- Job: two parallel webs, 100 mm apart inside, form the frame of a gripping head for one 360 kg sleeper.
- Datum: section's middle, at the height of the arm pivots.
- Above: a flange, underside at +196.
- Sides: plates with inner faces at y = ±230, from +58 to +196. M16 screws come through them at +127 and +172, in line with the web's edge.
- Bearing lugs pass through the web's plane at y = ±100 to ±125, from -43 to +43.
- A 40 mm boss at y = 0, +151, passes through both webs and takes 25 kN square to them when the grip opens against its stop.
- 25 mm rest shafts pass at y = ±165, -4.
- Where they cross the webs, arms, links and a cylinder move within y = ±89, up to +100. The cylinder is slid in through the webs with a valve on top, 50 wide and up to +120.
- Hanging load per pair: 10 kN with shock. 72 a year.

The moving parts need the middle, so the web is a portal: a deep top band and two legs. The opening is 190 wide and ends at +123, so the cylinder passes through with its valve.

Each leg is notched around a bearing lug and welded to its outer face and top, so the sleeper's weight passes straight up to the flange. The stop decides the thickness. Half of 25 kN acts 45 mm below the flange; over the 190 mm above the opening, 12 mm of S355 sees about 125 MPa.

The hole for the boss is 40.3, and those for the rest shafts 25.6. Notches 15 deep and 22 high in the outer edges leave room for the tips of the M16 screws.

Everything is one laser cut with no machining, as the welded-in parts locate in the cut edges.

CAD program (CadQuery, mm):

```python
"""Head web. X is the brief's y; Y is the height, with the arm pivots at Y = 272."""

import cadquery as cq

T12 = 12
T20 = 20
T25 = 25
PIN = 25
SIDE_Y = 250
HEAD_TOP = 468
MAST_BOLT_Z = ((594, 639), (399, 444))
HEAD_SIDE_Z = 330
ARM_Z = 272
LUG_Y = 100
STOP_BOSS = 40
STOP_Z = 423
SPLIT_HALF = 43
REST_Y = 165
REST_Z = 268
REST_HOLE = PIN + 0.6


def symmetric(*half):
    """The outline of which these corners are the half at +x."""
    return [*half, *[(-x, y) for x, y in reversed(half)]]


def screw_reliefs(heights):
    """Notches in a web's edges, for the tips of the M16 screws."""
    places = [(s * SIDE_Y, z) for z in heights for s in (-1, 1)]
    return cq.Workplane("XY").pushPoints(places).slot2D(70, 22).extrude(T12)


lug_top, lug_out = ARM_Z + SPLIT_HALF, LUG_Y + T25
shape = symmetric(
    (SIDE_Y - T20, HEAD_TOP),
    (SIDE_Y - T20, HEAD_SIDE_Z),
    (195, 232),
    (lug_out, 232),
    (lug_out, lug_top),
    (95, lug_top),
    (95, 395),
)

result = (
    cq.Workplane("XY")
    .polyline(shape)
    .close()
    .extrude(T12)
    .edges("|Z")
    .filter(lambda e: abs(abs(e.Center().x) - 195) < 0.1)
    .fillet(30)
    .edges("|Z")
    .filter(lambda e: abs(e.Center().y - 395) < 0.1)
    .fillet(35)
    .pushPoints([(-REST_Y, REST_Z), (REST_Y, REST_Z)])
    .circle(REST_HOLE / 2)
    .cutBlind(T12)
    .pushPoints([(0, STOP_Z)])
    .circle((STOP_BOSS + 0.3) / 2)
    .cutBlind(T12)
    .cut(screw_reliefs(MAST_BOLT_Z[1]))
)
```
